Design the covering for a wooden stirrup's tread, where the boot rests. It takes 1,000 N from the sole, with mud and rain, and has to come off when worn.

Measure from the tread's middle. The wood is 14 mm thick and straight to 41.5 mm each side. Then it rises in heels with a 22 mm inside and a 36 mm outside radius. Front to back it is 63.5 mm near the underside and 59 mm at the top. Its long edges are rounded 8 mm above and 3 mm below.

A lace, 9.5 × 2 mm, closes the cover underneath. It makes seven crossings at 15 mm pitch, centred, each about 20 mm long front to back. Two layers of it lie between wood and cover, and it must be able to draw tight.

The shop can cut and fold, but can't stretch material over a double curve. We need 800 a year.

Only folding is allowed, so I use a flat blank of 3 mm leather, die-cut with all its openings and folded damp round the tread. It is 112 mm long, enough to start up both heels.

A folded sheet can't follow the heels by itself. Eight slits beside the folds, each 14.5 mm long, free the ends of the top and of the two flaps. The top's ends then turn up 35 degrees and the flaps' 20, while the sides run straight on.

The flaps are 27.5 mm wide and slope down 13 degrees toward the seam. That leaves about 4.5 mm under the wood at the slots, for two 2 mm layers of lace. They stop about 5 mm apart, so the lace can pull them in.

Each flap has seven slots of 11 × 3 mm. The lace passes easily, and 4 mm of leather remains between slots. The top folds have a 4 mm inside radius.

The part in CadQuery (millimetres):

```python
"""Tread cover. Cut flat with its slots, folded damp round the tread and laced underneath."""

from math import degrees
import cadquery as cq

PLY_NAMES = ("Inner ply", "Second ply", "Third ply", "Middle ply", "Fifth ply", "Sixth ply", "Outer ply")
PLIES, PLY = len(PLY_NAMES), 2  # each with its glue line; steamed and bent as one pack under a strap
BOW = PLIES * PLY
INSIDE_WIDTH, TREAD_WIDTH = 127, 63.5
HEEL_R = 29
OUTER_R = 3
TREAD_LEATHER, TREAD_COVER_L = 3, 112
STITCHES = 7
STITCH_PITCH = 15
LACE_T = 2
TOP_FOLD_R = 4  # the sides run straight on past the rising heels
FLAP_W, FLAP_SLANT = 27.5, 13  # underneath; they leave room for two layers of lace, and a gap of 5 for it to draw in
SLOT_ROW = 20.3
SLOT_L = 11
SLOT_W = 3
TOP_CURL, FLAP_CURL, SLIT = 35, 20, 0.2  # the ends are slit beside the folds to turn up along the heels
HEEL_X = INSIDE_WIDTH / 2 + BOW / 2 - HEEL_R  # where the heels begin
TOP_W = TREAD_WIDTH / 2 - TOP_FOLD_R  # half of the tread cover's flat top
TOP = cq.Location((0, TOP_W, BOW + TREAD_LEATHER))  # top and flap: on the upper face, at the fold
FLAP = cq.Location((0, TREAD_WIDTH / 2 - OUTER_R, OUTER_R), (1, 0, 0), FLAP_SLANT) * cq.Location((0, 0, -OUTER_R))
TOP_CURL_R, FLAP_CURL_R = HEEL_R - BOW / 2 - TREAD_LEATHER, HEEL_R + BOW / 2 + 2 * LACE_T


def stitch_places(radius):
    """A place for each stitch, on a face that turns up at the heels with that radius; z points toward the wood."""
    places = []
    for n in range(STITCHES):
        x = (n - (STITCHES - 1) / 2) * STITCH_PITCH
        straight = max(-HEEL_X, min(x, HEEL_X))
        turn = cq.Location((straight, 0, radius), (0, 1, 0), -degrees((x - straight) / radius))
        places.append(turn * cq.Location((0, 0, -radius)))
    return places


def flap_point(y, z):
    """A point of the flap's section, as (y, z) of the whole cover."""
    return (FLAP * cq.Location((0, y, z))).toTuple()[0][1:]


side = TREAD_WIDTH / 2
cover = (
    cq.Workplane("YZ")
    .moveTo(0, BOW)
    .lineTo(TOP_W, BOW)
    .tangentArcPoint((side, BOW - TOP_FOLD_R), relative=False)
    .lineTo(side, OUTER_R)
    .tangentArcPoint(flap_point(0, 0), relative=False)
    .lineTo(*flap_point(-FLAP_W, 0))
    .lineTo(*flap_point(-FLAP_W, -TREAD_LEATHER))
    .lineTo(*flap_point(0, -TREAD_LEATHER))
    .tangentArcPoint((side + TREAD_LEATHER, OUTER_R), relative=False)
    .lineTo(side + TREAD_LEATHER, BOW - TOP_FOLD_R)
    .tangentArcPoint((TOP_W, BOW + TREAD_LEATHER), relative=False)
    .lineTo(0, BOW + TREAD_LEATHER)
    .close()
    .extrude(TREAD_COVER_L / 2)
)

# The ends of top and flap turn up
for face, width, radius, curl in ((TOP, TOP_W, TOP_CURL_R, TOP_CURL), (FLAP, FLAP_W, FLAP_CURL_R, FLAP_CURL)):
    flat_end = cq.Workplane("XY", origin=(HEEL_X, -(width + 1), -TREAD_LEATHER / 2)).box(
        TREAD_COVER_L, width + 1, TREAD_LEATHER + 1, centered=(False, False, True)
    )
    curled_end = (
        cq.Workplane("YZ", origin=(HEEL_X, 0, 0))
        .center(-(width + SLIT) / 2, -TREAD_LEATHER / 2)
        .rect(width - SLIT, TREAD_LEATHER)
        .revolve(curl, (0, radius + TREAD_LEATHER / 2), (-1, radius + TREAD_LEATHER / 2))
    )
    cover = cover.cut(flat_end.val().moved(face)).union(curled_end.val().moved(face))
cover = cover.mirror("YZ", union=True)

slot = cq.Workplane("XY").slot2D(SLOT_L, SLOT_W).extrude(TREAD_LEATHER, both=True).val()
row = FLAP * cq.Location((0, -SLOT_ROW, -TREAD_LEATHER / 2))
for place in stitch_places(FLAP_CURL_R + TREAD_LEATHER / 2):
    cover = cover.cut(slot.moved(row * place))

result = cover.mirror("XZ", union=True)
```
